This base carries the hook that holds a launcher's trolley against 700 N, pulling forward. It lies on a rail 51 mm wide whose top wall is 2.5 mm thick. All positions are from the hook's pivot, an 8 mm shoulder screw with an M6 thread. The hook is 5 mm thick, and its underside turns 5.5 mm above the rail. Its 14 mm wide tail points aft and swings 30° to the left, and must be stopped at both ends. A 7.8 mm safety pin passes down through tail and base 22 mm aft. A return spring hooks onto a 3 mm pin 31 mm aft and 15 mm left. The trolley's 13 mm roller is latched with its axis 22.5 mm ahead, and should meet a solid stop after 2 mm more travel aft. The site is dusty; 120 a year.

One flat plate can do all of this: pivot, stops, pin guide and end stop. It is 5 mm 6061, which leaves 0.5 mm for a shim under the hook. The M6 thread then bears 700 / (6 × 5) = 23 MPa on average. The hook pulls 3 mm above the plate, so 5.5 mm above the middle of the thread, and tilts the screw: the peak at the plate's top is 23.3 × (1 + 6 × 5.5 / 5) = 177 MPa. That is still below the yield of 6061-T6, about 275 MPa, so the plate must be in that temper.

The front edge is the trolley's stop, so it lies 22.5 − 6.5 − 2 = 14 mm ahead of the pivot. The plate runs 35 mm aft to take in the spring pin, and is 48 mm wide to stay on the rail.

Two pressed 5 mm dowels stop the tail with 0.05 mm of play. Two M5 screws hold the plate down, countersunk because the hook sweeps just above. They are staggered to keep at least 2 mm of metal around every hole. Laser cutting gives the outline; the press fits are reamed and the pivot is tapped in a jig.

The part in FreeCAD (millimetres):

```python
"""Release base."""

import math

import FreeCAD as App
import Part
from FreeCAD import Vector

TIGHT = 0.03  # a hole that takes a pressed pin or ring is so much smaller
RELEASE_BASE = (-14, 35)
RELEASE_T = 5
RELEASE_TAIL = 14
RELEASE_TURN = 30
RELEASE_W = 48
RELEASE_STOP_D = 5
SAFETY_AT = 22
RELEASE_SCREWS = ((22, -12), (27, 12))
SPRING_PINS = ((0, -15), (31, -15))


def sin(degrees):
    return math.sin(math.radians(degrees))


def cos(degrees):
    return math.cos(math.radians(degrees))


def turn(point, degrees):
    return point[0] * cos(degrees) - point[1] * sin(degrees), point[0] * sin(degrees) + point[1] * cos(degrees)


def hole(point, radius):
    return Part.makeCylinder(radius, RELEASE_T + 2, Vector(*point, -1))


RELEASE_STOPS = [turn((17, way * (RELEASE_TAIL + RELEASE_STOP_D + 0.1) / 2), angle) for way, angle in ((1, 0), (-1, -RELEASE_TURN))]

base = Part.makeBox(RELEASE_BASE[1] - RELEASE_BASE[0], RELEASE_W, RELEASE_T, Vector(RELEASE_BASE[0], -RELEASE_W / 2, 0))
base = base.makeFillet(3, [e for e in base.Edges if e.BoundBox.ZLength > RELEASE_T / 2])

holes = [hole((SAFETY_AT, 0), 4.1)]
holes.append(hole((0, 0), 3))  # M6
holes += [hole(p, (RELEASE_STOP_D - TIGHT) / 2) for p in RELEASE_STOPS]
holes.append(hole(SPRING_PINS[1], (3 - TIGHT) / 2))
for p in RELEASE_SCREWS:
    sink = 5.6 - 2.75  # 90 degree countersink
    holes.append(hole(p, 2.75))
    holes.append(Part.makeCone(2.75, 5.6, sink, Vector(*p, RELEASE_T - sink)))

for h in holes:
    base = base.cut(h)

result = base
Part.show(result)
```
